A robot's wiring box holds 220 V motor cables and a small 24 V board. Its base is bare aluminium sheet, open on one long side and at the top. Close both.

- Base: 56 mm wide, 150 mm long, 136 mm high
- Two upright lips on the open side carry four M4 nuts: 10 mm from either end, 20 and 105 mm above the floor
- The end walls are cut 2 mm lower at the corner between the open side and the top
- The box stands on a shelf at floor level
- With the lid off, a fitter must be able to lay in cables from the side and from above
- It has to be bonded to the earthed base through its fixings, without a wire of its own
- Hand tools only; no load beyond handling
- 500 a year

Side and top come away together if the lid is one angle. It is laser cut from 5052-H32 sheet, 1.21 mm thick, and bent once with a 1.6 mm inside radius. This alloy bends without cracking, and one bend keeps the piece cheap.

The side lies flat on the lips, and the top rests on the upper edges of the walls. The bend's radius falls where the end walls are lower, so the lid seats on both faces. At the bottom the side stops 2 mm above floor level, clear of the shelf. The free corners have a 2 mm radius for the fitter's hands.

The earth goes through the four M4 screws. The sheet stays bare, without anodising or paint, and a toothed washer under each head bites into it. All four holes are 4.5 mm and in the side, so nothing has to be undone from above.

The model, in FreeCAD:

```python
"""Box lid."""

import FreeCAD as App
import Part
from FreeCAD import Vector

AHEAD = Vector(0, 1, 0)
LEFT = Vector(-1, 0, 0)
CLEAR = {3: 3.4, 4: 4.5, 5: 5.5}
SHEET_R = 1.6
CORNER_R = 2
BOX_HALF = 28
BOX_H = 136
BOX_L = 150
BOX_T = 1.52
BOX_LID_T = 1.21
BOX_LID_GAP = 2
BOX_NUTS = [(BOX_T - BOX_HALF, y, z) for y in (10, BOX_L - 10) for z in (20, 105)]


def hole(point, out, d, depth):
    return Part.makeCylinder(d / 2, depth, point, out * -1)


def bent_section(corners, thick, radius):
    """Sheet along a line with one right-angled corner, which is the middle of its thickness."""
    start, corner, end = corners
    u = (start - corner).normalize()
    v = (end - corner).normalize()
    diagonal = (u + v).normalize()
    half = thick / 2
    outer = radius + thick
    centre = corner + (u + v) * (radius + half)

    p1, p2 = start - v * half, centre - v * outer
    p3, p4 = centre - u * outer, end - u * half
    p5, p6 = end + u * half, centre - u * radius
    p7, p8 = centre - v * radius, start + v * half
    curves = [
        Part.LineSegment(p1, p2),
        Part.Arc(p2, centre - diagonal * outer, p3),
        Part.LineSegment(p3, p4),
        Part.LineSegment(p4, p5),
        Part.LineSegment(p5, p6),
        Part.Arc(p6, centre - diagonal * radius, p7),
        Part.LineSegment(p7, p8),
        Part.LineSegment(p8, p1),
    ]
    return Part.Face(Part.Wire([c.toShape() for c in curves]))


BOX_LID_LINE = [
    Vector(-BOX_HALF - BOX_LID_T / 2, 0, BOX_LID_GAP),
    Vector(-BOX_HALF - BOX_LID_T / 2, 0, BOX_H + BOX_LID_T / 2),
    Vector(BOX_HALF, 0, BOX_H + BOX_LID_T / 2),
]
BOX_LID_HOLES = [Vector(-BOX_HALF - BOX_LID_T, y, z) for _, y, z in BOX_NUTS]

lid = bent_section(BOX_LID_LINE, BOX_LID_T, SHEET_R).extrude(AHEAD * BOX_L)
# The only edges as short as the sheet is thick are at the four free corners
corner_edges = [e for e in lid.Edges if abs(e.Length - BOX_LID_T) < 1e-4]
lid = lid.makeFillet(CORNER_R, corner_edges)
lid = lid.cut([hole(p, LEFT, CLEAR[4], BOX_LID_T) for p in BOX_LID_HOLES])

result = lid
Part.show(result)
```
